This piece ends the right side of a drone's tail and carries a control flap and its servo. 60 a year.

Datum: the hinge axis, from the flap's inner end; measure along it outward, and forward from it. The flap is 253 mm long, with a round nose, and swings 25° each way on a 3 mm carbon rod. The servo, 30 × 35 × 10 mm, lies flat. Its output is 60 mm ahead of the hinge and 88 along it, and its M2.5 lugs are 33 and 71 ahead, 66.5 along. It goes in from below; a lid closes it. Its lead comes from the front.

Tail skins, 0.8 mm thick, end 260 mm from the aircraft's centre line and are bonded to this piece, also round the flap. The tail's outline (supplied) ends at 292 mm. The linkage pulls with up to 55 N. Keep it light. Outdoors, painted.

Hinge, servo and linkage work only if their distances hold, so I make tip cap, flap surround and servo bay in one piece. Built from separate ribs, each glue joint would shift the linkage. The shape is hollow, curved and undercut, and 60 a year do not pay for a mould: sintered PA12 suits it.

The surround leaves 0.6 mm round the flap's nose and 0.4 at its ends. Its end walls are 2.6 mm thick and hold the rod in 3.1 mm bores. Lands about 20 mm wide and 1.3 thick run along the cove, one glue line under the skins. The cap's wall is 1 mm, to save weight at the far end of the aircraft. But the hollow stops 278 mm from the centre line: the last 14 mm are solid and weigh about 11 g. Carrying the hollow on to 284 mm would save about 5 g of that.

In the bay a 1.5 mm shelf with two bosses takes the servo's lugs, with 3.5 mm holes for pressed-in M2.5 inserts. One 7 mm hole passes the lead; another lets the loose powder out.

The part in FreeCAD (millimetres):

```python
"""Tail tip right: the left tip, mirrored. The hinge is the y axis, from the flap's inner end; x runs forward, and outward is -y."""

import math
import FreeCAD as App
import Part
from FreeCAD import Vector

TAIL_SKIN = 0.8
BOND = 0.15
SEAM = 0.4
TAIL_ROWS = (
    (0, -636, -937, 15, -15, -712, -712, 0),
    (40, -636, -937, 16, -16, -713, -713, 0),
    (82, -637, -937, 18, -18, -715, -715, 0),
    (128, -641, -936, 18, -18, -722, -722, 0),
    (176, -656, -933, 16, -16, -735, -735, 0),
    (216, -679, -930, 14, -14, -752, -752, 0),
    (243, -706, -927, 12, -12, -772, -772, 0),
    (263, -739, -925, 10, -10, -795, -795, 0),
    (279, -785, -926, 7, -7, -828, -828, 0),
    (288, -840, -929, 4, -4, -867, -867, 0),
    (292, -885, -931, 2, -2, -900, -900, 0),
)
TAIL_APEX_Z, TAIL_ARCH_R, TAIL_DROOP = 390, 123, 41
TAIL_CAP_Y = 260
FLAP_HINGE = ((-877, 80), (-878, 271))
HINGE_D = 3
LINK_L = 60
COVE_LAND = 20
WING_SERVO, WING_SERVO_OFFSET, WING_SERVO_GAP, WING_SERVO_PITCH = (30, 35, 10), 8, 4, 38
BAY = (27, 77, -42, 7)
BAY_WALL = 2.2
LUG_T = 1.5
SERVO_LUGS = [(LINK_L - WING_SERVO_OFFSET + s * WING_SERVO_PITCH / 2, -WING_SERVO_GAP - WING_SERVO[1] / 2) for s in (-1, 1)]
HORN, HOLLOW, TIP, LAND = 88, 278, TAIL_ROWS[-1][0], 1.3


def block(x0, x1, y0, y1, z0, z1):
    return Part.makeBox(x1 - x0, y1 - y0, z1 - z0, Vector(x0, y0, z0))


def rod(start, way, d, length):
    return Part.makeCylinder(d / 2, length, Vector(*start), Vector(*way))


def spaced(start, end, count):
    return [start + (end - start) * k / count for k in range(count + 1)]


def bending(rows):
    """Second derivatives of the fair curves (natural splines) through each column of the rows."""
    steps = [b[0] - a[0] for a, b in zip(rows, rows[1:])]
    columns = []
    for c in range(1, len(rows[0])):
        rates = [(b[c] - a[c]) / h for a, b, h in zip(rows, rows[1:], steps)]
        carry, value = [0.0], [0.0]
        for g, h, p, q in zip(steps, steps[1:], rates, rates[1:]):
            pivot = 2 * (g + h) - g * carry[-1]
            value.append((6 * (q - p) - g * value[-1]) / pivot)
            carry.append(h / pivot)
        second = [0.0]
        for k, v in zip(carry[::-1], value[::-1]):
            second.append(v - k * second[-1])
        columns.append(second[::-1])
    return columns


def both_sides(rows):
    return (*((-r[0], *r[1:]) for r in rows[:0:-1]), *rows)


TAIL = both_sides(TAIL_ROWS)
TAIL_BENDING = bending(TAIL)


def row_at(station):
    """The sizes at a station between the rows."""
    k = min(max(sum(r[0] <= station for r in TAIL) - 1, 0), len(TAIL) - 2)
    step = TAIL[k + 1][0] - TAIL[k][0]
    b = (station - TAIL[k][0]) / step
    a = 1 - b
    return [a * low + b * high + ((a ** 3 - a) * m[k] + (b ** 3 - b) * m[k + 1]) * step ** 2 / 6
            for low, high, m in zip(TAIL[k][1:], TAIL[k + 1][1:], TAIL_BENDING)]


def tail_chord(y):
    on_arch = min(abs(y), TAIL_ARCH_R * math.sin(math.radians(TAIL_DROOP)))
    return TAIL_APEX_Z - TAIL_ARCH_R + math.sqrt(TAIL_ARCH_R ** 2 - on_arch ** 2) - (abs(y) - on_arch) * math.tan(math.radians(TAIL_DROOP))


def foil_height(x, y, side):
    """Height of an aerofoil's back (side 1) or belly (side -1). Its trailing edge is two skins and a glue line thick."""
    nose, tail, back, belly, back_x, belly_x, share = row_at(y)
    crest, crest_x = (back, back_x) if side > 0 else (belly, belly_x)
    if x < crest_x:
        edge = side * (TAIL_SKIN * (1 - 0.1 * share ** 2 * (side > 0)) + BOND / 2) * math.hypot(1, tail_chord(y + 0.5) - tail_chord(y - 0.5))
        t, reflex = (crest_x - x) / (crest_x - tail), 0.5 + share * (-0.5 if side > 0 else 0.9)
        return tail_chord(y) + crest + (edge - crest) * t * t * (1 + reflex * (1 - t))
    round_nose = math.sqrt(max(1 - ((x - crest_x) / (nose - crest_x)) ** 2, 0))
    point = (1 - share) * (1 - (back - belly) / 2 / abs(crest)) + share * (0.45 if side > 0 else 0.32)
    return tail_chord(y) + crest * round_nose * (1 - point + point * round_nose)


def foil_skin(y, u, side):
    """A point on one face of an aerofoil, from its leading edge (u = 0) to its trailing edge (u = 1)."""
    nose, tail = row_at(y)[:2]
    x = nose + (tail - nose) * (1 - math.cos(u * math.pi / 2))
    return complex(x, foil_height(x, y, side))


def sunk(side, station, u, depth):
    """The point that lies a depth under a skin, in the plane of its station."""
    along = foil_skin(station, u + 1e-4, side) - foil_skin(station, u - 1e-4, side)
    inward = along / abs(along) * 1j * side
    drift = ((foil_skin(station + 0.2, u, side) - foil_skin(station - 0.2, u, side)) / inward).real / 0.4
    return foil_skin(station, u, side) + inward * depth * math.hypot(1, drift)


def on_skin(side, start, way):
    """Where a line from inside an aerofoil meets its back or belly."""
    def over(t):
        p = start + way * t
        return p.z - foil_height(p.x, p.y, side)

    t = 0
    for _ in range(4):
        t -= over(t) / (over(t + 0.5) - over(t - 0.5))
    return start + way * t


def net(side, stations, depth, start, end):
    """Rows of points on a skin, or a depth under it."""
    rows = []
    for station in stations:
        points = [sunk(side, station, u, depth) for u in spaced(start, end, 36)]
        rows.append([Vector(p.real, station, p.imag) for p in points])
    return rows


def rims(surface):
    u0, u1, v0, v1 = surface.bounds()
    return [surface.uIso(u0), surface.uIso(u1), surface.vIso(v0), surface.vIso(v1)]


def lofted(*nets):
    """The solid between two nets of points."""
    surfaces = []
    for points in nets:
        surface = Part.BSplineSurface()
        surface.approximate(Points=points, DegMin=3, DegMax=3, Continuity=0, Tolerance=0.025, ParamType="ChordLength")
        surfaces.append(surface)
    a, b = surfaces
    surfaces += [p.makeRuledSurface(q) for p, q in zip(rims(a), rims(b))]
    skin = Part.makeCompound([s.toShape() for s in surfaces])
    skin.sewShape()
    solid = Part.makeSolid(skin.Shells[0])
    if not solid.isValid():
        solid.fix(1e-7, 1e-7, 1e-7)
    if solid.Volume < 0:
        solid.reverse()
    return solid


def stations(start, end, step=7):
    return spaced(start, end, max(round(abs(end - start) / step), 24))


def hinge_of(ends):
    """A hinge's placement (y along it from its inner end, x forward), its length, and the surface's nose radius at both ends."""
    inner, outer = [Vector(x, y, (foil_height(x, y, 1) + foil_height(x, y, -1)) / 2) for x, y in ends]
    along = (outer - inner).normalize()
    forward = (Vector(1, 0, 0) - along * along.x).normalize()
    up = forward.cross(along)
    thick = [max((on_skin(side, p, up) - p).Length for side in (1, -1)) for p in [inner + (outer - inner) * t for t in spaced(0, 1, 8)]]
    bulge = max(h - straight for h, straight in zip(thick, spaced(thick[0], thick[-1], 8)))
    radii = [1.3 * (thick[0] + bulge), 1.3 * (thick[-1] + bulge)]
    return App.Placement(inner, App.Rotation(forward, along, up, "XYZ")), (outer - inner).Length, radii


HINGE, HINGE_L, RADII = hinge_of(FLAP_HINGE)


def about_hinge(part):
    """The piece with its hinge as the y axis."""
    part.Placement = HINGE.inverse()
    return part


def core(first, last, depth=0.0, start=0.001, end=1.0):
    """An aerofoil as a solid, or the room that lies a depth under its skins."""
    return about_hinge(lofted(*[net(side, stations(first, last), depth, start, end) for side in (1, -1)]))


def upright(corners, low=-45, high=45):
    points = [Vector(x, y, low) for x, y in corners]
    return Part.Face(Part.makePolygon(points + points[:1])).extrude(Vector(0, 0, high - low))


def control_plan(front, play=0.0, wall=0.0):
    """Corners of a control surface or of its opening, in its hinge's plane."""
    land, aft = play + wall, -66
    return [(aft, -land), (front[0], -land), (front[1], HINGE_L + land), (aft, HINGE_L + land)]


def link_block(x0, x1, y0, y1):
    return block(x0, x1, HORN + y0, HORN + y1, -45, 45)


def servo_cradle():
    """The shelf and the two bosses that a wing servo is screwed to, in its link's plane."""
    thick = WING_SERVO[2] / 2
    y = SERVO_LUGS[0][1]
    shelf = block(BAY[0] - 1, BAY[1] + 1, y - 7, y + 7, thick, thick + 1.5)
    bosses = [rod((x, y, LUG_T / 2), (0, 0, 1), 7.4, thick + 0.5 - LUG_T / 2) for x, y in SERVO_LUGS]
    holes = [rod((x, y, -thick), (0, 0, 1), 3.5, 2 * thick + 2) for x, y in SERVO_LUGS]
    return shelf.multiFuse(bosses).removeSplitter().cut(holes)


def control_frame():
    """A tip cap in one piece with the cove round a control surface, the hinge rod's two seats and the servo's bay. The skins are bonded to the cove's lands."""
    fronts = [r + 0.6 for r in RADII]
    inner_y = FLAP_HINGE[0][1]
    cove = upright(control_plan([f + 1.4 for f in fronts], SEAM, 2.6))
    bay = link_block(*BAY)

    lands = upright([(fronts[0] + 0.5, 0), (fronts[0] + COVE_LAND, 0), (fronts[1] + COVE_LAND, HINGE_L), (fronts[1] + 0.5, HINGE_L)])
    lands = lands.cut(core(inner_y - 24, TIP - 14, TAIL_SKIN + BOND + LAND, 0.2, 0.93)).cut(bay)

    walls = cove.fuse(link_block(min(fronts), BAY[1] + BAY_WALL, BAY[2] - BAY_WALL, BAY[3] + BAY_WALL))
    walls = walls.cut(bay).cut(link_block(max(fronts) + 2, BAY[0] - BAY_WALL, BAY[2] - 1, BAY[3] + 1))
    walls = walls.fuse(lands).fuse(about_hinge(block(-1000, 300, TAIL_CAP_Y - 6, TAIL_CAP_Y + 1, 0, 500))).removeSplitter()
    walls = walls.common(core(inner_y - 22, TAIL_CAP_Y + 0.8, TAIL_SKIN + BOND, 0.1, 0.96))

    hollow = core(TAIL_CAP_Y - 7, TAIL_CAP_Y + 3, TAIL_SKIN + BOND + 1.1, 0.18, 0.9)
    hollow = hollow.fuse(core(TAIL_CAP_Y + 2.5, HOLLOW, 1.0, 0.2, 0.93)).cut(cove)

    frame = core(TAIL_CAP_Y + 0.1, TIP).fuse(walls)
    frame = frame.cut(hollow).cut(upright(control_plan(fronts, SEAM)))
    frame = frame.fuse(servo_cradle().translated(Vector(0, HORN, 0)))
    frame = frame.cut(rod((0, -6, 0), (0, 1, 0), HINGE_D + 0.1, HINGE_L + 12))
    frame = frame.cut(rod((BAY[1] - 2, HORN + BAY[2] + 7, 0), (1, 0, 0), 7, 8))  # the servo's lead
    frame = frame.cut(rod((BAY[0] + 1, HORN + SERVO_LUGS[0][1] + 12, 0), (-1, 0, 0), 7, BAY_WALL + 2))  # lets the powder out
    return frame.removeSplitter()


part = control_frame()

result = part.mirror(Vector(0, 0, 0), Vector(0, 1, 0))
Part.show(result)
```
